The side play between the blades of pruning shears is set by a nut on an M6 × 1 bolt, which the user must be able to adjust in steps of 0.05 mm or finer with an ordinary spanner. It sits on a flat steel plate 11.5 mm in radius around the bolt; the bolt's tip ends 7.1 mm above that plate. A locking piece 1.5 mm thick lies on the same plate and engages the nut from one side. It is clamped by a screw 20 mm from the axis, with a head 9 mm across, and can slide back only 1.8 mm to let the nut turn. The setting has to survive thousands of cuts a day in wet, dirty wood. We make 50,000 tools a year, with one nut in each.

One turn moves the nut 1 mm, so steps of 0.05 mm need at least 20 locking positions. I give it 22 teeth: 1 / 22 = 0.045 mm per tooth.

Cutting teeth on 50,000 nuts would be slow. Pressed and sintered steel brings teeth, hub and flats out of one die, and only the thread is tapped afterwards.

The toothed rim is 2 mm thick, a little more than the 1.5 mm locking piece, so the piece engages with its full thickness. The teeth run from 9 to 10.8 mm in radius. The rim therefore stays on the plate and well clear of the clamping screw's head, and the teeth are no deeper than the 1.8 mm that the locking piece can draw back.

Above the rim stands a narrower hub with two flats 12 mm apart for a common spanner. At 6.5 mm the nut ends just below the bolt's tip. Its domed top does not catch on twigs or gloves.

The model, in FreeCAD:

```python
"""Toothed nut."""

import math
import FreeCAD as App
import Part
from FreeCAD import Vector


def polar(radius, angle):
    return Vector(radius * math.cos(math.radians(angle)), radius * math.sin(math.radians(angle)), 0)


def upright_edges(shape):
    return [e for e in shape.Edges if e.BoundBox.ZLength > 1]


thread_d = 6
nut_teeth, nut_tip_r, nut_root_r, nut_rim, nut_h, nut_hub_r, nut_flats = 22, 10.8, 9, 2, 6.5, 7.8, 12
nut_dome, nut_sink_d, tooth_pitch = 1.2, 6.8, 360 / nut_teeth


def nut_outline():
    corners = []
    for k in range(nut_teeth):
        corners += [polar(r, (k + part) * tooth_pitch) for r, part in ((nut_root_r, -0.36), (nut_tip_r, -0.14), (nut_tip_r, 0.14), (nut_root_r, 0.36))]
    return corners


def nut_blank():
    hub = Part.makeCylinder(nut_hub_r, nut_h).common(
        Part.makeBox(nut_flats, 2 * nut_tip_r, nut_h, Vector(-nut_flats / 2, -nut_tip_r, 0))
    )
    hub = hub.makeFillet(1, upright_edges(hub))

    # the hub's dome
    flat_r = 4
    dome_r = nut_hub_r - 0.3
    run = dome_r - flat_r
    arc_r = (run**2 + nut_dome**2) / (2 * nut_dome)
    half = math.atan2(nut_dome, run)
    arc_start = Vector(flat_r, 0, nut_h)
    arc_mid = Vector(flat_r + arc_r * math.sin(half), 0, nut_h - arc_r * (1 - math.cos(half)))
    arc_end = Vector(dome_r, 0, nut_h - nut_dome)
    sides = Part.makePolygon([
        arc_end,
        Vector(nut_tip_r, 0, nut_h - nut_dome),
        Vector(nut_tip_r, 0, 0),
        Vector(0, 0, 0),
        Vector(0, 0, nut_h),
        arc_start,
    ])
    profile = Part.Wire([Part.Arc(arc_start, arc_mid, arc_end).toShape()] + sides.Edges)
    dome = Part.Face(profile).revolve(Vector(0, 0, 0), Vector(0, 0, 1), 360)

    corners = nut_outline()
    rim = Part.Face(Part.makePolygon(corners + corners[:1])).extrude(Vector(0, 0, nut_rim))
    rim = rim.makeFillet(0.3, upright_edges(rim))
    return hub.common(dome).fuse(rim).removeSplitter()


bore = Part.makeCylinder(thread_d / 2, nut_h + 2, Vector(0, 0, -1))
# a 90 degree countersink is as deep as its radius
sink = Part.makeCone(0, nut_sink_d / 2, nut_sink_d / 2, Vector(0, 0, nut_h - nut_sink_d / 2))

result = nut_blank().cut(bore).cut(sink)
Part.show(result)
```
